One pin has two jobs in a truck's steering handle: it ends the handle's tilt both ways, and it anchors the gas spring that raises the handle.

- It sits in two fixed cheeks, each 12 mm thick, 57 mm apart inside, with 10 mm bores. Covers on the outsides keep it from sliding out.
- The handle's two lugs, 8 mm thick and 55 mm over both, swing round an axis 26 mm away. Each has a curved slot, 10.4 mm wide, that runs along the pin and meets it at each end.
- Between the lugs sits the gas spring's eye, 38.6 mm wide with a 10.05 mm bore; it pushes with 600 N.
- A driver may lean on the handle at its stop with 300 N, 460 mm from the axis.

Fitted by hand after the handle is in place. Quantity: 300 a year.

Leaning on the handle is what sizes it: 300 x 460 / 26 = 5.3 kN, or 2.65 kN from each lug. Between the middles of lug and cheek there are 11 mm, so the bending stress is 2,650 x 11 / 97 = 301 MPa. The gas spring's push on the middle adds up to 300 x 25 / 97 = 77 MPa. That is high for a pin of this size, but drawn C45 bar yields at about 500, and the bores allow no thicker pin.

It needs no heads, grooves or threads, because the covers hold it. So it is plain bright bar, faced to 81 mm to end flush with the cheeks, chamfered by 1 mm and ground centreless to 9.95 mm. That slides by hand through cheeks, slots and spring eye. Zinc plating protects it.

The part in FreeCAD (millimetres):

```python
"""Tilt pin."""

import FreeCAD as App
import Part
from FreeCAD import Vector

TURRET_SLOT = 57
TILLER_CHEEK_T = 12

diameter = 9.95
length = TURRET_SLOT + 2 * TILLER_CHEEK_T

plain = Part.makeCylinder(diameter / 2, length)
plain = plain.makeChamfer(1, [e for e in plain.Edges if isinstance(e.Curve, Part.Circle)])

result = plain
Part.show(result)
```
